This is the hard back of a powered prosthetic calf, below a soft band that joins it to the front shell. Coordinates from the leg's axis and the floor, toe to -y, in mm.

It is held by two M3 screws, which come from above at (±30.3, 19) and clamp a boss of the front shell whose underside is at z 198. Along its upper and front edge the band laps under it and is bonded. At the bottom it is bonded to the ankle boot's collar, which is 58.6 wide and reaches back to y 41.

The foot rocks 25 degrees each way about an axis at y -9, z 54, and the lower edge must leave it room. Inside, the moving drive reaches back to y 43 between z 144 and 150, and to y 50 at z 204. The fixed frame round it is 53 wide. It reaches back to y 21 beside the screw bosses, and to y 36 at z 133, where its outer edges are bevelled by 3.5.

Expect splashes, knocks and kneeling on hard floors. 200 a year.

The shell has bosses inside and a seat that turns inward at the bottom, so at 200 a year I sinter it in PA12, in the same build as the front shell, and then seal and paint it.

The wall is 2.2 mm and follows the calf, clear of the drive. The lower edge is one half of a V that rises 26.5 degrees from a point 8 mm above the ankle's axis, a little more than the foot's 25. The lowest 5 mm is left solid inward and cut to the collar's outline, which gives the boot a seat to bond to.

Each screw needs a thread at z 198, where the wall is some way off. A boss 7 mm across stands there on a foot that grows out of the wall between z 172 and 180, and takes a heat-set M3 insert. It passes the frame's side by only 0.3 mm, so it can't be made thicker inward, only toward the wall.

The sharp tip between band and hem is cut off blunt. Five arched grooves, 1.5 wide and 0.7 deep, decorate the back and leave 1.5 mm of wall.

The model, in CadQuery:

```python
"""Rear shell."""

import math
import cadquery as cq

ANKLE_Y = -9
CALF = [(58, -35, 29, 27, 26, 43), (71, -39.5, 34, 30.5, 27, 43.5), (86, -44.5, 36.5, 32.5, 28, 44), (104, -47, 38, 33.5, 28.5, 45),
        (127, -49.5, 38.5, 34, 30, 46), (147, -51, 39.3, 34.5, 32, 47.5), (158, -51, 39.7, 34.5, 34.5, 49), (167, -51, 40.2, 34.5, 39, 53.5),
        (176, -51, 41, 35, 42, 60), (188, -51, 42, 35.5, 42, 61), (204, -51, 42.5, 36, 42, 61.5), (214, -51, 42.5, 36, 41.5, 60.5),
        (222, -50.5, 42.5, 35, 40, 57.5), (231, -50, 41.5, 33, 37, 52)]
WALL = 2.2
BAND = [(100, 210.5, 100, 208, 100, 204), (79, 209.5, 78, 206.5, 78, 201.5), (61.5, 206, 62, 203.5, 62.5, 195), (51, 201, 51.5, 197, 52.5, 186.5),
        (40, 194.5, 40.5, 187, 42, 176), (29.5, 190, 32, 180.5, 35, 169.5), (24, 188.5, 25, 177.5, 31, 165.5), (14.5, 179, 19, 168.5, 29, 162),
        (14.5, 167.5, 17.5, 160.5, 28.5, 154.5), (14.5, 145, 17.5, 143.5, 29, 140.5), (15, 125, 17.5, 128, 29, 127.5), (17.5, 117, 19.5, 121.5, 30, 121.5),
        (25, 110, 28, 113.5, 33, 117.5), (34, 98, 36, 101.5, 39, 108), (39.5, 88, 41.5, 94, 45.5, 99.5), (42, 82, 44.5, 83, 53, 86),
        (38, 73.5, 39, 71, 44, 65), (34, 71.5, 33.5, 69, 32.5, 62), (27.5, 79, 27, 77, 26.5, 72), (17, 85, 17, 83.5, 16.5, 77), (0, 86.5, 0, 85, 0, 79)]
SCARF = (40, 95, 0.022)  # before this girth and above this z the rear seam leans, rather than standing square to the skin
ARCHES = [(26, 157), (22, 147), (18, 137), (14, 127), (10, 115)]  # grooves up the back: half width, top
GROOVE_W, GROOVE_DEEP = 1.5, 0.7
HEM_Z, HEM_SLOPE, HEM_SEAT = 62, 26.5, 5  # the V-shaped lower edge, and the height of the boot's seat in it
LUGS = [(30.3, 11.5), (30.3, 19)]
LUG_D = 7
BOSS_Z = 198
BOSS_FOOT = (172, 180)
BOOT_HALF = 29.3
BOOT_HIP = 27
BOOT_CORNER = 26
COLLAR_Y = (-39.3, 41)


def blend(points, at):
    """A point of the cubic B-spline with these control points."""
    k = min(int(at), len(points) - 4)
    t = at - k
    weights = ((1 - t) ** 3, 3 * t**3 - 6 * t * t + 4, -3 * t**3 + 3 * t * t + 3 * t + 1, t**3)
    return [sum(w * v for w, v in zip(weights, column)) / 6 for column in zip(*points[k:k + 4])]


def calf_row(z):
    """The calf's row at any height, on curves that never overshoot the given rows."""
    k = min(max(sum(row[0] <= z for row in CALF) - 1, 0), len(CALF) - 2)
    before, a, b, after = CALF[max(k - 1, 0)], CALF[k], CALF[k + 1], CALF[min(k + 2, len(CALF) - 1)]
    step = b[0] - a[0]
    t = (z - a[0]) / step

    def rate(p, q, r, i):
        s = [(v[i] - u[i]) / (v[0] - u[0]) for u, v in ((p, q), (q, r)) if u is not v]
        return 2 * s[0] * s[-1] / (s[0] + s[-1]) if s[0] * s[-1] > 0 else 0
    return [a[i] + t * t * (3 - 2 * t) * (b[i] - a[i]) + step * t * (1 - t) * ((1 - t) * rate(before, a, b, i) - t * rate(a, b, after, i)) for i in range(1, 6)]


def plan(girth, row, out=0.0):
    """A point of a level section, moved outward by out. Girth runs from 0 at the shin to 100 at the back, and on to 200."""
    front, half, hip, corner, rear = row
    right = [(0, front), (0.36 * half, front), (0.76 * half, front + 2.5), (0.98 * half, front + 16), (half, front + 38),
             (0.8 * half + 0.2 * hip + 0.5, (front + corner) / 2 + 16), (hip + 1.5, corner - 8), (hip - 2, corner + 3),
             (0.6 * hip, 0.3 * corner + 0.7 * rear), (0.26 * hip, rear), (0, rear)]
    net = [(-right[1][0], front), *right, (-right[-2][0], rear)]

    def at(g):
        x, y = blend(net, (100 - abs(100 - g % 200)) / 10)
        return cq.Vector(x if g % 200 <= 100 else -x, y, 0)
    return at(girth) + (at(girth + 0.1) - at(girth - 0.1)).normalized().cross(cq.Vector(0, 0, 1)) * out


def skin(girth, z, out=0.0):
    """A point of the calf, or of the surface that lies out mm outside it."""
    point = plan(girth, calf_row(z))
    normal = plan(girth, calf_row(z), 1) - point
    lean = (plan(girth, calf_row(z + 3)) - plan(girth, calf_row(z - 3))).dot(normal) / 6
    return point + normal * (out * math.hypot(1, lean)) + cq.Vector(0, 0, z)


GIRTHS = [(50 + 5 * k) % 200 for k in range(40)]


def calf(out=0.0):
    """The right half of the calf as a solid."""
    sections = []
    for z in range(58, 231, 4):
        points = [skin(2.5 * k, z, out) for k in range(41)]
        ways = [cq.Vector((points[1] - points[0]).Length, 0, 0), cq.Vector(-(points[-1] - points[-2]).Length, 0, 0)]
        sections.append(cq.Wire.assembleEdges([
            cq.Edge.makeSpline(points, tangents=ways, parameters=list(range(41)), scale=False),
            cq.Edge.makeLine(points[-1], points[0]),
        ]))
    return cq.Solid.makeLoft(sections)


def strip(rails):
    """The faces of a surface through rails, each a list of points."""
    edges = [cq.Edge.makeSpline(rail, parameters=list(range(len(rail)))) for rail in rails]
    if len(edges) == 2:
        return [cq.Face.makeRuledSurface(*edges)]
    return cq.Solid.makeLoft([cq.Wire.assembleEdges([edge]) for edge in edges]).Faces()


def closed(faces):
    """The solid within these faces."""
    return cq.Solid.makeSolid(cq.Shell.makeShell(faces)).fix()


def band_lines():
    """Girth and z of the band's front edge, crease and rear edge, at close steps along it."""
    def beyond(row, middle):
        return [v if i % 2 else 2 * middle - v for i, v in enumerate(row)]
    rows = [blend([beyond(BAND[1], 100), *BAND, beyond(BAND[-2], 0)], k / 4) for k in range(4 * len(BAND) - 3)]
    return [[cq.Vector(row[i], row[i + 1], 0) for row in rows] for i in (0, 2, 4)]


def along_band(*sides):
    """A solid that follows the right half of the band. Each of its sides runs from one line to the next; a line is a list of (girth, z, out)."""
    faces = []
    for start, end in zip(sides, sides[1:] + sides[:1]):
        level = all(abs(a.x - b.x) + abs(a.y - b.y) < 1e-6 for a, b in zip(start, end))
        faces += strip([[skin(*(a + (b - a) * f).toTuple()) for a, b in zip(start, end)] for f in ((0, 1) if level else (0, 1 / 3, 2 / 3, 1))])
    ends = cq.Wire.combine([e for face in faces for e in face.Edges() if abs(e.positionAt(0.5).x) < 0.01], tol=1e-4)
    return closed(faces + [cq.Face.makeFromWires(end) for end in ends])


def lifted(line, out):
    return [place + cq.Vector(0, 0, out) for place in line]


def scarfed(line):
    girth, z, rate = SCARF
    return [place + cq.Vector(rate * max(girth - place.x, 0) * (place.y > z) * place.z, 0, 0) for place in line]


def band_room():
    """What the band and its two seams take out of the shell."""
    front, _, rear = band_lines()
    return along_band(lifted(front, 3), scarfed(lifted(rear, 3)), scarfed(lifted(rear, -7)), lifted(front, -7))


def under_hem(lift=0.0):
    """All that lies under the V-shaped lower edge."""
    rise = 80 * math.tan(math.radians(HEM_SLOPE))
    corners = [(ANKLE_Y - 80, HEM_Z + lift + rise), (ANKLE_Y, HEM_Z + lift), (ANKLE_Y + 80, HEM_Z + lift + rise), (ANKLE_Y + 80, 40), (ANKLE_Y - 80, 40)]
    return cq.Workplane("YZ", origin=(-60, 0, 0)).polyline(corners).close().extrude(120)


def collar_seat():
    """The room of the boot's collar, with its glue line."""
    row = (COLLAR_Y[0], BOOT_HALF, BOOT_HIP, BOOT_CORNER, COLLAR_Y[1])
    points = [plan(girth, row, 0.1) + cq.Vector(0, 0, 50) for girth in GIRTHS]
    ring = cq.Wire.assembleEdges([cq.Edge.makeSpline(points, periodic=True, parameters=list(range(len(points) + 1)))])
    return cq.Solid.extrudeLinear(ring, [], cq.Vector(0, 0, 50))


def rear_half():
    """Right half of the rear shell: the hollow calf, parted by the band."""
    room = cq.Workplane(obj=calf(-WALL)).cut(under_hem(HEM_SEAT))
    shell = cq.Workplane(obj=calf()).cut(under_hem()).cut(room).cut(band_room())
    halves = sorted(shell.solids().vals(), key=lambda s: s.Volume())[-2:]
    return max(halves, key=lambda s: s.Center().y)


def on_back(x, z, out):
    """The point of the calf's back that lies behind (x, z)."""
    low, high = 60, 140
    for _ in range(24):
        girth = (low + high) / 2
        low, high = (girth, high) if plan(girth, calf_row(z)).x > x else (low, girth)
    return skin(girth, z, out)


def groove(half, top):
    """A vee that lies in the right half of an arch."""
    edges = []
    for wide, out in ((0, -GROOVE_DEEP), (GROOVE_W, GROOVE_DEEP), (-GROOVE_W, GROOVE_DEEP)):
        places = [((half + wide) * math.sin(t), top - half + (half + wide) * math.cos(t)) for t in (math.radians(15 * k) for k in range(-1, 6))]
        places += [(half + wide, top - half - 5 * k) for k in range(int(top - half - HEM_Z) // 5)]
        edges.append([on_back(x, z, out) for x, z in places])
    faces = [face for k in range(3) for face in strip([edges[k - 1], edges[k]])]
    faces += [cq.Face.makeFromWires(cq.Wire.makePolygon([edge[end] for edge in edges], close=True)) for end in (0, -1)]
    return closed(faces)


low, high = BOSS_FOOT
post = (
    cq.Workplane(origin=(*LUGS[1], BOSS_Z))
    .circle(LUG_D / 2)
    .extrude(low - BOSS_Z)
    .faces(">Z")
    .workplane()
    .hole(4, 5.5)  # for a heat-set insert M3
)
boss = (  # it stands on the wall below the band, and rises behind it
    cq.Workplane(origin=(*LUGS[1], low))
    .box(20, LUG_D - 1, high - low, centered=(False, True, False))
    .intersect(cq.Workplane(obj=calf(-WALL / 3)))
    .union(post)
)

shell = cq.Workplane(obj=rear_half()).union(boss)
for arch in ARCHES:
    shell = shell.cut(groove(*arch))
shell = shell.cut(collar_seat())
# blunts the tip between band and hem
shell = shell.cut(cq.Workplane(origin=(0, 4 - 70, 82 - 30)).box(100, 70, 30, centered=(True, False, False)))

result = shell.mirror("YZ", union=True)
```
